- Job: close the ring-shaped gap between a fixed steel shell in a car's firewall and a bush that rides on the steering shaft.
- Datum: back of the shell's flange, with distances measured toward the engine.
- Shell: 74 mm outside, 1.2 mm wall. Its end face is at 33 mm and has a 63 mm hole.
- Bush: 35.5 mm outside, with a 39 mm flange whose near face is at 43 mm. A rubber hub meets this part at 31 mm, and the two are clamped end to end against the flange.
- Motion: the bush tilts and shifts a few millimetres. It doesn't turn.
- Environment: engine-bay heat, water, salt and ozone. The bush is greased with silicone.
- Quantity: 50,000 a year.

The rubber must stay fixed at both rims and give freely between them. I mould it in EPDM, which stands up to heat, water and ozone and isn't harmed by silicone grease, directly on the shell. It wraps the shell's end inside and out, so there is no joint to leak.

From there a wall of about 1.6 mm runs forward to 53 mm, turns over and comes back to the hub. This fold rolls when the bush shifts, where a flat web would have to stretch. Its nose has a 3.4 mm outer radius, with 1.8 mm inside to keep the wall even.

The hub's bore is 34.7 mm, 0.4 mm tight a side on the bush, and it is 0.8 mm too long at the flange, so clamping seals it. The band round the shell has a bead 0.8 mm proud. Side cores release it and leave a fine seam across the band.

The part in CadQuery (millimetres):

```python
"""Outer bellows. A band round the shell's end, and a fold that rolls forward and back to a hub on the bush."""

import cadquery as cq

SHELL_D, SHELL_FLANGE_D, SHELL_T, SHELL_BEND = 74, 84, 1.2, 2.5
SHELL_L, SHELL_HOLE_D = 33, 63
BAND_FROM, BAND_BEAD, BAND_PROUD, BAND_TO, BAND_WIDE = 28, 31, 0.8, 38.5, 3.5
SEAM_R, SEAM_Z, NOSE_R, NOSE_Z, NOSE_ROUND = 29.8, 45, (21.6, 27.8), 53, 3.4
FLASH_W = 0.6
FLASH_H = 0.4
FOLD_T, HUB_D, HUB_SPLIT = 1.6, 41, 31
RUBBER_GRIP = 0.4
HUB_SQUEEZE = 0.8
BUSH_D = 35.5
BUSH_FLANGE_D = 39
BUSH_NECK = 43


def turned(points, radii):
    """A solid of revolution from (radius, height) corners; radii rounds those that it names by index."""
    profile = cq.Sketch().polygon([*points, points[0]])
    for index, radius in radii.items():
        profile = profile.vertices(cq.selectors.NearestToPointSelector(points[index])).fillet(radius).reset()
    return cq.Workplane("XZ").placeSketch(profile).revolve(360, (0, 0, 0), (0, 1, 0))


def make_boot_shell():
    r, flange, hole, t = SHELL_D / 2, SHELL_FLANGE_D / 2, SHELL_HOLE_D / 2, SHELL_T
    outside = [(flange, t), (r, t), (r, SHELL_L), (hole, SHELL_L)]
    inside = [(hole, SHELL_L - t), (r - t, SHELL_L - t), (r - t, 0), (flange, 0)]
    return turned(outside + inside, {1: SHELL_BEND, 2: SHELL_BEND + t, 5: SHELL_BEND, 6: SHELL_BEND + t})


r, bore, t, (nose_in, nose_out) = SHELL_D / 2, BUSH_D / 2 - RUBBER_GRIP, FOLD_T, NOSE_R
skin, foot = SHELL_HOLE_D / 2 - BAND_PROUD, BAND_TO - 2
band = [(skin, SHELL_L - 2 * SHELL_T), (r - 2 * SHELL_T, BAND_FROM), (r + BAND_PROUD, BAND_FROM), (r + BAND_PROUD, BAND_BEAD),
        (r, BAND_BEAD + 0.5), (r - 0.3, BAND_TO), (r - BAND_WIDE, BAND_TO), (skin + t, foot)]
outside = [(SEAM_R + 0.4, SEAM_Z), (SEAM_R, SEAM_Z), (nose_out, NOSE_Z), (nose_in, NOSE_Z)]
hub = [(BUSH_FLANGE_D / 2 + 0.3, BUSH_NECK + HUB_SQUEEZE), (bore, BUSH_NECK + HUB_SQUEEZE), (bore, HUB_SPLIT), (HUB_D / 2, HUB_SPLIT)]
inside = [(HUB_D / 2 + 0.2, BUSH_NECK - 3), (nose_in + 0.8 * t, NOSE_Z - t), (nose_out - 0.8 * t, NOSE_Z - t), (skin, foot)]

bellows = turned(band + outside + hub + inside,
                 {5: 1, 6: 0.8, 10: NOSE_ROUND, 11: NOSE_ROUND, 17: NOSE_ROUND - t, 18: NOSE_ROUND - t})
flash = (
    cq.Workplane("XZ")
    .polyline([(x + FLASH_H, z) for x, z in band[2:5]] + [(r, BAND_TO - 1), (r - 1, BAND_TO - 1), (r - 1, BAND_FROM)])
    .close()
    .extrude(FLASH_W / 2, both=True)
)
bellows = bellows.union(flash).union(flash.mirror("YZ")).cut(make_boot_shell())

result = bellows
```
